Design the housing of a filament feeder, 300 a year. Datum: the drive wheel's axis (x right, y up) and the mounting plate behind.

The wheel is 12 mm across. Filament, 2.85 mm, runs down at x 7.3, 12.5 mm in front of the plate. Four motor screw heads, 5.7 mm across and 1.7 high, stand on the plate on a 31 mm square. M3 screws come through it on 51 x 26 mm.

A lever pivots on an M3 screw at (−9.2, −15.5) and presses a 13 mm roller at (15.1, 0) against the filament. Its front lies 22 mm from the plate. It is 14.8 mm thick at pivot and spring; elsewhere only the front 4.5 mm of that remain, and the roller sits behind them. Its handle, 6.4 mm wide, leaves at the lower left, along the line from (−18.5, −22.4) to (−36.2, −27.7). The underside of its spring seat lies at y −10 and reaches to x −23.8. It needs 6° to open and must stop 4° past its working position when empty. Its spring stands at x −19.5, 16.5 mm in front of the plate, from y −4.2 to 7.5, and pushes 71 N; a 3 mm pin guides it from above.

An 8.2 mm inlet tube ends at y 9. Below goes an M8 x 1 tube fitting, pulled with 50 N. Height ends at y 21.

Spring, pivot and fitting all load this one piece, and their positions decide the grip on the filament. So it is milled from a single block of 6061, 60 x 41 x 22 mm, and anodised.

The lever lies in a pocket 15 mm deep, open to the front. The 7 mm wall behind holds the pivot's M3 thread and has a 13 mm hole for the wheel. The pocket's ceiling at y 7.5 backs the spring, and a 2.98 mm hole above it grips the guide pin. A lobe at the left stops the lever at both ends of its swing.

Soft filament must not escape below the nip. The floor therefore rises behind the lever to 7.5 mm under the wheel's axis, where an 8 mm funnel narrows at 60° to a 3.4 mm bore. The fitting's thread follows in line.

At the back, four recesses 2 mm deep clear the motor's screw heads, and four M3 threads take the mounting screws.

The part in FreeCAD (millimetres):

```python
"""Extruder body. x and y count from the drive wheel's axis; z = 0 is the front face, and the mounting plate lies at z = -22."""

import FreeCAD as App
import Part
from FreeCAD import Vector
import math

MOTOR_HOLES = 31
FITTING_THREAD = 6
FITTING_HOLE = FITTING_THREAD + 3
LEAD_IN_ANGLE = 60
BODY_W, BODY_TOP, BODY_BOTTOM, BODY_T, BODY_POCKET = 60, 19.5, -21.5, 22, 15
CEILING, SILL, LOBE_TOP = 7.5, -14.5, -11
INLET_Y = 9
INLET_D = 8.2
FEED_BORE = 3.4
OUTLET_W, OUTLET_TOP, OUTLET_FRONT, OUTLET_MOUTH = 9.4, -7.5, -4.8, 8  # a funnel behind the lever, close under the nip
BEVEL = 0.5  # on the body's front edges
BODY_SCREWS = (51, 26)
WHEEL_MODULE = 0.4
WHEEL_TEETH = 28
WHEEL_D = WHEEL_MODULE * (WHEEL_TEETH + 2)
NIP = 2.6
FILAMENT_X, FILAMENT_Z = WHEEL_D / 2 + NIP / 2, -9.5
PIVOT = (-9.2, -15.5)
LEVER_SWING = 6
GUIDE_SEAT = 2.98
HANDLE_ROOT, HANDLE_END, HANDLE_R = (-18.5, -22.4), (-36.2, -27.7), 3.2
SPRING_X = -19.5
SPRING_Z = -5.5


def square(side):
    return [(x * side / 2, y * side / 2) for x in (-1, 1) for y in (-1, 1)]


def turned(point, angle, about=(0, 0)):
    x, y, a = point[0] - about[0], point[1] - about[1], math.radians(angle)
    return about[0] + x * math.cos(a) - y * math.sin(a), about[1] + x * math.sin(a) + y * math.cos(a)


def rounded(points):
    """A face through corners (x, y) or (x, y, radius)."""
    places = [Vector(p[0], p[1], 0) for p in points]
    corners = []
    for i, p in enumerate(points):
        corner = places[i]
        if len(p) == 2:
            corners.append([corner])
            continue
        r = p[2]
        back = (places[i - 1] - corner).normalize()
        ahead = (places[(i + 1) % len(places)] - corner).normalize()
        half = back.getAngle(ahead) / 2
        reach = r / math.tan(half)
        middle = (back + ahead).normalize() * (r / math.sin(half) - r)
        corners.append([corner + back * reach, corner + middle, corner + ahead * reach])
    edges = []
    for i, corner in enumerate(corners):
        edges.append(Part.LineSegment(corners[i - 1][-1], corner[0]).toShape())
        if len(corner) == 3:
            edges.append(Part.Arc(*corner).toShape())
    return Part.Face(Part.Wire(edges))


HANDLE_SLOPE = math.degrees(math.atan2(HANDLE_ROOT[1] - HANDLE_END[1], HANDLE_ROOT[0] - HANDLE_END[0]))
BODY_HOLES = [(x * BODY_SCREWS[0] / 2, y * BODY_SCREWS[1] / 2) for x in (-1, 1) for y in (-1, 1)]
HEAD_ROOM_D, HEAD_ROOM_H, WHEEL_ROOM_D, BODY_THREAD = 6.2, 2, 13, 8


def handle_edge(along, side):
    """A point on the handle's upper (1) or lower (-1) edge, from its end."""
    x, y = turned((along, side * HANDLE_R), HANDLE_SLOPE)
    return HANDLE_END[0] + x, HANDLE_END[1] + y


def lever_pocket(deep=False):
    """Without filament the lever rests on the lobe at the left; lifted, its handle meets the lobe's underside. Behind the lever the sill rises to the outlet."""
    outer, inner = (turned(handle_edge(s, 1), -LEVER_SWING, PIVOT) for s in (0, 18.6))
    left, right = FILAMENT_X - OUTLET_W / 2, FILAMENT_X + OUTLET_W / 2
    knee, heel = Vector(23.5, -7.5, 0), Vector(13, SILL, 0)
    foot = knee + (heel - knee) * ((right - knee.x) / (heel.x - knee.x))
    if deep:
        sill = [(right, foot.y, 2.1), (right, OUTLET_TOP, 0.5), (left, OUTLET_TOP, 0.5), (-1.5, SILL + 2.5, 3)]
    else:
        sill = [(heel.x, SILL, 6), (-1.5, SILL, 4)]
    return rounded([outer, (*inner, 2), (inner[0], LOBE_TOP, 2), (-26.4, LOBE_TOP, 2.1), (-26.4, CEILING, 3), (-4, CEILING, 3), (0, INLET_Y, 3), (knee.x, INLET_Y, 5), (knee.x, knee.y, 6),
                    *sill, (-1.5, -30), (outer[0], -30)])


def body_outline():
    half = BODY_W / 2
    return rounded([(-half, BODY_TOP), (-half, BODY_BOTTOM), (half - 3, BODY_BOTTOM), (half, BODY_BOTTOM + 3), (half, BODY_TOP)])


outline, pocket, deep = body_outline(), lever_pocket(), lever_pocket(deep=True)
body = outline.extrude(Vector(0, 0, -BODY_T))
body = body.cut(pocket.extrude(Vector(0, 0, OUTLET_FRONT)))
body = body.cut(deep.extrude(Vector(0, 0, -BODY_POCKET))).removeSplitter()
body = body.makeChamfer(BEVEL, [e for e in body.Edges if e.CenterOfMass.z > -0.01])

up, down = Vector(0, 1, 0), Vector(0, -1, 0)
holes = [Part.makeCylinder(WHEEL_ROOM_D / 2, BODY_T + 2, Vector(0, 0, -BODY_T - 1)),
         Part.makeCylinder(1.5, BODY_T + 2, Vector(PIVOT[0], PIVOT[1], -BODY_T - 1))]
for x, y in square(MOTOR_HOLES):
    holes.append(Part.makeCylinder(HEAD_ROOM_D / 2, HEAD_ROOM_H, Vector(x, y, -BODY_T)))
for x, y in BODY_HOLES:
    holes.append(Part.makeCylinder(1.5, BODY_THREAD, Vector(x, y, -BODY_T)))
holes.append(Part.makeCylinder(INLET_D / 2, BODY_TOP - INLET_Y, Vector(FILAMENT_X, BODY_TOP, FILAMENT_Z), down))
outlet = Vector(FILAMENT_X, OUTLET_TOP, FILAMENT_Z)
holes.append(Part.makeCylinder(FEED_BORE / 2, OUTLET_TOP - BODY_BOTTOM, outlet, down))
holes.append(Part.makeCone(OUTLET_MOUTH / 2, 0, OUTLET_MOUTH / 2 / math.tan(math.radians(LEAD_IN_ANGLE / 2)), outlet, down))
holes.append(Part.makeCylinder(GUIDE_SEAT / 2, BODY_TOP - CEILING, Vector(SPRING_X, BODY_TOP, SPRING_Z), down))
holes.append(Part.makeCylinder(4, FITTING_HOLE, Vector(FILAMENT_X, BODY_BOTTOM, FILAMENT_Z), up))  # M8 x 1
for hole in holes:
    body = body.cut(hole)

result = body.removeSplitter()
Part.show(result)
```
